The box over a cart's front wheel needs its rear side closed. Two upright 25 mm square posts stand there with their centres 443 mm apart, and their tops are the datum. The wall goes on their rear faces, with 4.2 mm tapping screws 10 and 124 mm below the datum. The box's side panels are 468 mm apart inside. A lid's lip covers the top 17 mm from behind and shares the upper screws. From 170 mm below the datum everything must stay open, because a hinged flap swings through there. It only keeps hands and dust out, indoors, and matches the cart's painted skin. One a year.

This is a cover with no load, held along both sides by posts and along its top by the lid's lip, so a flat sheet is enough and I leave out any fold. It is laser-cut from 1.2 mm DC01, deburred by hand and painted.

The width is 467.6 mm, which leaves 0.2 mm to each side panel. The height is 154 mm from the posts' tops, so the lower edge stays 16 mm above the flap's sweep. Four 4.5 mm holes match the screws in the posts. They are clearance holes, and the wall can shift a little to line up with the lid before it is tightened. The corners are rounded to 1.5 mm. There are no other holes: nothing else is fastened to the wall or passes through it, and an open hole would only let dust into the box. The lower edge is unsupported between the posts and will give if someone pushes it.

CAD program (CadQuery, mm):

```python
"""Head wall. The head box's rear wall; x runs across the cart, y = 0 is its lower edge."""

import cadquery as cq

TUBE = 25
FRAME_HALF = 234
RAIL_Y = FRAME_HALF - TUBE / 2
HEAD_POST_TOP = 702
SHEET = 1.2
HEAD_WALL_Z = 548
LID_SCREW_Z = 692
CLEAR = {2: 2.4, 3: 3.4, 4: 4.5, 5: 5.5, 6: 6.6, 8: 9, 10: 11}

HEIGHT = HEAD_POST_TOP - HEAD_WALL_Z

wall = (
    cq.Workplane("XY")
    .box(2 * FRAME_HALF - 0.4, HEIGHT, SHEET, centered=(True, False, False))
    .edges("|Z")
    .fillet(1.5)
)

holes = (
    cq.Workplane("XY")
    .pushPoints([(way * RAIL_Y, y) for way in (-1, 1) for y in (30, LID_SCREW_Z - HEAD_WALL_Z)])
    .circle(CLEAR[4] / 2)
    .extrude(SHEET)
)

result = wall.cut(holes)
```
